We need the motor's gear for the wheel drive of a robot vacuum.

- Shaft: 2 mm, with a flat 0.6 mm from its centre and a knurl beside it. It ends 6.4 mm from the motor's face, which is the datum.
- Mating gear: nylon, 48 teeth, module 0.6, 20° pressure angle, profile shift -0.3. Its axis is 18 mm away and its teeth run from 2.6 to 5.6 mm.
- The case floor ends 2 mm from the datum. Two screw heads reach to 5.7 mm from the shaft's axis.
- Torque: 2.3 mN m in steady running, 6.1 mN m at the current limit, both ways, at about 6,100 rpm.

It runs in grease and must stay quiet in a living room. Two go into each machine: 100,000 a year.

An 18 mm centre distance at module 0.6 leaves 12 teeth. So few would be undercut, so the profile is shifted out by 0.3, which matches the mating gear's -0.3 and keeps the standard distance.

I choose acetal: it slides well on nylon, and a moulded gear needs no cutting at this volume. The teeth lie in one half of the mould, so no parting line crosses them.

The width is 3.6 mm against the mate's 3 mm, so small errors in pressing depth don't shorten the contact. The tips lie 4.35 mm from the axis, clear of the screw heads.

The bore follows the shaft's flat and is 0.04 mm under size. It presses on, and the flat and knurl carry the torque. About 2 mm of plastic remains between bore and tooth root. At the limit the teeth see only 6.1/3.6 = 1.7 N.

CAD program (FreeCAD, mm):

```python
"""Wheel pinion. z = 0 is its end toward the motor, which is pressed on to 2.4 mm from the motor's face; z points away from the motor."""

import math

import FreeCAD as App
import Part
from FreeCAD import Vector

WHEEL_M, WHEEL_TEETH = 0.6, (12, 48)  # three such stages: 64 to 1


def flat_bore(d):
    """A motor shaft's section, with its flat."""
    x = d / 2 - 0.4
    y = math.sqrt((d / 2) ** 2 - x ** 2)
    arc = Part.Arc(Vector(x, y, 0), Vector(-d / 2, 0, 0), Vector(x, -y, 0)).toShape()
    flat = Part.makeLine(Vector(x, -y, 0), Vector(x, y, 0))
    return Part.Face(Part.Wire([arc, flat]))


def gear(module, teeth):
    """Involute teeth, 20 degrees, the first on +x. Pinions are shifted out and wheels in."""
    shift, backlash, angle = 0.3 if teeth < 17 else -0.3, 0.07, math.radians(20)
    pitch = module * teeth / 2
    addendum, dedendum = (0.95, 1.3) if teeth < 17 else (1.05, 1.2)
    base, tip, root = pitch * math.cos(angle), pitch + module * (addendum + shift), pitch - module * (dedendum - shift)

    def involute(a):
        return math.tan(a) - a

    def half(r):
        return (math.pi / 2 + 2 * shift * math.tan(angle) - backlash) / teeth + involute(angle) - involute(math.acos(min(base / r, 1)))

    def at(r, side, n):
        a = n * math.tau / teeth + side * half(r)
        return Vector(r * math.cos(a), r * math.sin(a), 0)

    start, edges = max(base, root), []
    middle = (start + tip) / 2
    for k in range(teeth):
        if root < start:
            edges.append(Part.makeLine(at(root, -1, k), at(start, -1, k)))
        edges.append(Part.Arc(at(start, -1, k), at(middle, -1, k), at(tip, -1, k)).toShape())
        edges.append(Part.makeLine(at(tip, -1, k), at(tip, 1, k)))
        edges.append(Part.Arc(at(tip, 1, k), at(middle, 1, k), at(start, 1, k)).toShape())
        if root < start:
            edges.append(Part.makeLine(at(start, 1, k), at(root, 1, k)))
        edges.append(Part.makeLine(at(root, 1, k), at(root, -1, (k + 1) % teeth)))
    return Part.Face(Part.Wire(edges))


module = WHEEL_M
teeth = WHEEL_TEETH[0]
width = 3.6
shaft = 2

wheel = gear(module, teeth).extrude(Vector(0, 0, width))
wheel = wheel.cut(flat_bore(shaft - 0.04).extrude(Vector(0, 0, width)))

result = wheel
Part.show(result)
```
